Two of these hold a rain cap above the vent of a candle lantern, and the lantern hangs from the cap. Take the roof's upper face as height zero and measure outward from the upright axis. The roof is 1 mm sheet with a 56 mm square vent, so its edge is 28 mm out; its skirt begins 58.2 mm out. The cap's flat underside is 19 mm up, and its skirt's inner face is 37.5 mm out, with a 0.8 mm fold radius. Glass hooks under the roof leave a lane 32 mm wide. Each piece carries 30 N, with the cap pulling upward, in the hot gas of the flame. 100,000 a year are wanted, and they should block little of the vent.

The load pulls the cap up and away from the roof. A Z-shaped strip with its foot under the roof turns that pull into pressure on the vent's edge, and the foot's welds only keep it from tipping. At the head the weld takes the pull itself.

The riser passes just inside the vent's edge, clear of it by the 1.2 mm bend radius. The foot is 28 mm long and takes two spot welds. The head turns inward for 15 mm, giving 13 mm of flat; turned outward it would have only 8.7 mm before the cap's fold.

The strip is DC01, 7 x 1.5 mm. With the weld at mid-head the lever to the vent's edge is 10.4 mm: 30 x 10.4 = 312 N mm, or 119 MPa, against a yield of at least 140 MPa. Strip of 1 mm would see over 250 MPa. It is cropped, bent and tumbled, and powder coated only after it is welded to roof and cap, as the coat would insulate the welds.

The part in FreeCAD (millimetres):

```python
"""Support. A Z: its foot lies under the roof, its head under the cap.

x runs outward from the middle of the riser, 26.05 mm from the upright axis;
z = 0 is the underside of the foot, 2.5 mm below the roof's upper face.
"""

import FreeCAD as App
import Part
from FreeCAD import Vector

CAP_RISE = 20  # roof to the top of the cap
STRIP = 1.5  # thickness
STRIP_R = 1.2
SUPPORT_WIDTH = 7
SUPPORT_FOOT = 28  # under the roof, out toward its skirt; two welds
SUPPORT_HEAD = 15  # under the cap

half = STRIP / 2
top = CAP_RISE + STRIP


def edge_at(shape, x, z):
    """The edge whose middle lies at x, z in the plane y = 0."""
    point = Vector(x, 0, z)
    return min(shape.Edges, key=lambda e: e.CenterOfMass.distanceToPoint(point))


outline = [
    (SUPPORT_FOOT, 0),
    (-half, 0),
    (-half, CAP_RISE),
    (-SUPPORT_HEAD, CAP_RISE),
    (-SUPPORT_HEAD, top),
    (half, top),
    (half, STRIP),
    (SUPPORT_FOOT, STRIP),
]
points = [Vector(x, -SUPPORT_WIDTH / 2, z) for x, z in outline]
profile = Part.Face(Part.makePolygon(points + points[:1]))
support = profile.extrude(Vector(0, SUPPORT_WIDTH, 0))

# inside of the two bends
support = support.makeFillet(
    STRIP_R, [edge_at(support, half, STRIP), edge_at(support, -half, CAP_RISE)]
)

# outside of the two bends
support = support.makeFillet(
    STRIP_R + STRIP, [edge_at(support, -half, 0), edge_at(support, half, top)]
)

result = support
Part.show(result)
```
